- Keeps fingers and sleeves off a belt's idler wheel on an open machine bed. 100 a year.
- Datum: the wheel's axis, x = y = 0, with z = 0 on the bed.
- Wheel: 20 mm over its flanges, from z = 32.5 to 41.5; the screw on top reaches z = 48.
- The belt leaves towards +x at z = 37, 6 mm wide, its runs about 8 mm either side of the axis. It moves at up to 800 mm/s and pulls with 25 N at most.
- A side plate stands at x = 13.
- Threads in the bed: M4 at (−13, −24) and (4, −24).
- Must come off without loosening wheel or belt.

The belt must leave on one side, so I fold a strip of 1.5 mm steel into a hood that is open towards the belt. From a foot on the bed it rises in front of the wheel, crosses above it and turns down behind, and a flap folded down from its top closes the far end. Laser cutting and four bends make it, with no welding.

Inside, it leaves 4 mm on each side of the flanges and 1.5 mm over the screw head. It is 31 mm long and stops 2 mm short of the side plate. The flap stands 8.5 mm from the flanges. Since the end towards the belt stays open, the hood slides on from the far side past wheel and belt. Two M4 screws in front hold it.

With an open far end, the wheel would lie only 10 mm inside. That stops a casual touch but not a poking finger. A rear lip that just covers the flanges would end 28 mm above the bed, and a finger could reach up under it. So the flap, 22 mm wide, hangs between the walls, and flap and rear lip both end 4 mm above the bed, too low for a finger. The long lip takes a gooseneck punch. The top is flat for only 25 mm between its bends, so 1.5 mm is left on each side of the flap's root, where a relief cut 1 mm wide fits; the flap's gaps to the walls are 3 mm, too narrow for a finger. Edges are tumbled before black powder coat.

The part in build123d (millimetres):

```python
"""Idler guard. The wheel's axis is at x = -100, y = 50 here, and the bed at z = -62."""

from build123d import *

X, Y, Z = Vector(1, 0, 0), Vector(0, 1, 0), Vector(0, 0, 1)
DOWN = (Align.CENTER, Align.CENTER, Align.MAX)
CLEAR = {2.5: 2.7, 3: 3.4, 4: 4.5, 5: 5.5, 6: 6.6}
BED_TOP = -62  # the bed's upper face
GUARD = 1.5
SORT_MOTOR = (118, 50)
SORT_BELT_Z = -25
IDLER_GUARD, IDLER_GUARD_HALF, IDLER_GUARD_HOLES = (-120, -89), 14, [(x, SORT_MOTOR[1] - 24) for x in (-113, -96)]
IDLER_FLAP, FLAP_RELIEF, FINGER_GAP = 22, (1, 4), 4  # the flap's width, the width and depth of the cuts beside its root, and the gap that flap and rear lip leave over the bed


def level(points, z):
    return [(x, y, z) for x, y in points]


def facing(point, out):
    """A place whose z points along out."""
    return Plane(point, x_dir=Y if abs(Vector(out).X) > 0.5 else X, z_dir=out).location


def drill(d, mouths, out, depth):
    with Locations(*[facing(p, out) for p in mouths]):
        Cylinder(d / 2, depth, align=DOWN, mode=Mode.SUBTRACT)


def outline(corners):
    """A face through corners (u, v) or (u, v, radius)."""
    points = [c[:2] for c in corners]
    turn = sum(a[0] * b[1] - a[1] * b[0] for a, b in zip(points, points[1:] + points[:1]))
    with BuildSketch() as face:
        Polygon(*(points if turn > 0 else points[::-1]), align=None)
        for corner in corners:
            if len(corner) == 3:
                fillet(face.vertices().sort_by_distance((*corner[:2], 0))[0], corner[2])
    return face.sketch


def folded(points, thick, radii=None):
    """The section of a folded sheet: one face runs through points, and the metal lies to its left."""
    points = [Vector(p) for p in points]
    runs = [(b - a).normalized() for a, b in zip(points, points[1:])]
    near, far = [], []
    for k, p in enumerate(points):
        before, after = runs[max(k - 1, 0)], runs[min(k, len(runs) - 1)]
        q = p + Z.cross(before + after) * (thick / (1 + before.dot(after)))
        if k in (0, len(runs)):
            near.append((p.X, p.Y))
            far.append((q.X, q.Y))
        else:
            radius, left = radii[k - 1] if radii else thick, before.cross(after).Z > 0
            near.append((p.X, p.Y, radius + thick * left))
            far.append((q.X, q.Y, radius + thick * (not left)))
    return outline(near + far[::-1])


front, back, top = SORT_MOTOR[1] - IDLER_GUARD_HALF, SORT_MOTOR[1] + IDLER_GUARD_HALF, SORT_BELT_Z + 12.5
end, low = IDLER_GUARD[0], BED_TOP + FINGER_GAP
with BuildPart() as guard:
    with BuildSketch(Plane.YZ.offset(IDLER_GUARD[0])):
        add(folded([(front - 16, BED_TOP), (front, BED_TOP), (front, top), (back, top), (back, low)], GUARD))
    extrude(amount=IDLER_GUARD[1] - IDLER_GUARD[0])
    with Locations((end, SORT_MOTOR[1], top)):  # makes room for the flap's bend and its relief cuts
        Box(2 * FLAP_RELIEF[1], IDLER_FLAP + 2 * FLAP_RELIEF[0], 4 * GUARD, mode=Mode.SUBTRACT)
    with BuildSketch(Plane.XZ.offset(-SORT_MOTOR[1])):  # the flap closes the far end
        add(folded([(end + FLAP_RELIEF[1] + 1, top + GUARD), (end, top + GUARD), (end, low)], GUARD))
    extrude(amount=IDLER_FLAP / 2, both=True)
    drill(CLEAR[4], level(IDLER_GUARD_HOLES, BED_TOP), -Z, GUARD)

result = guard.part
```
